- Travels along a crane track and carries a loop of suction hose.
- Track, measured from its underside: two steel lips 3.5 mm thick with an 18 mm slot between them; 58 mm wide inside.
- Inside, end stops begin 22 mm up, and the carrier must pass beneath them.
- Below, hooks and joint plates leave a 25 mm wide gap, centred on the slot, and reach 6 mm down.
- The hose hangs on a 3 mm webbing strap with an eyelet for an M6 cross bolt. The strap reaches 10 mm above the bolt and lies beside the carrier.
- Load: about 10 N hanging, dragged along by the hose at up to 1 m/s.
- No lubrication; dusty.
- 400 a year.

With only 10 N to carry, wheels aren't worth their cost. A block of acetal slides on steel without grease.

The shoe is 40 mm wide and 8 mm thick. It rests on the lips, and its top is at 11.5 mm, 10.5 mm under the stops. A 17 mm neck passes through the slot.

The hose pulls from below and would tip a plain T-shaped block until it jammed. So the tail widens again to 22 mm just 1 mm under the track. Over the 50 mm length, that play lets the carrier tilt by about 1 degree. The tail still clears the 25 mm gap by 1.5 mm a side.

The cross hole is 6.6 mm, 19 mm below the track. The strap's top is then at 9 mm, 3 mm under the hooks. The section is constant, so the piece is sawn from bar, milled and cross-drilled; 400 a year don't pay for a mould.

The model, in build123d:

```python
"""Hose carrier. A glider: the shoe slides on the track's lips, and the tail's shoulders stop it from cocking."""

from build123d import *

CUT = Mode.SUBTRACT
CLEAR = {4: 4.5, 5: 5.5, 6: 6.6, 8: 9, 10: 11, 12: 13.5}  # ISO 273 clearance holes
TRACK_T = 3.5
GLIDER_L, SHOE_W, SHOE_T, NECK_W, KEEPER_Z = 50, 40, 8, 17, -1
TAIL_W, TAIL_Z, EYELET_Z = 22, -28, -19


def barrel(d, front, back, mode=Mode.ADD, x=0, z=0):
    """A round step or bore along y."""
    with Locations((x, (front + back) / 2, z)):
        Cylinder(d / 2, back - front, rotation=(90, 0, 0), mode=mode)


with BuildPart() as part:
    with BuildSketch(Plane.YZ):
        for width, low, high in (SHOE_W, TRACK_T, TRACK_T + SHOE_T), (NECK_W, KEEPER_Z, TRACK_T), (TAIL_W, TAIL_Z, KEEPER_Z):
            with Locations((0, (low + high) / 2)):
                Rectangle(width, high - low)
    extrude(amount=GLIDER_L / 2, both=True)
    barrel(CLEAR[6], -TAIL_W, TAIL_W, CUT, z=EYELET_Z)

result = part.part
```
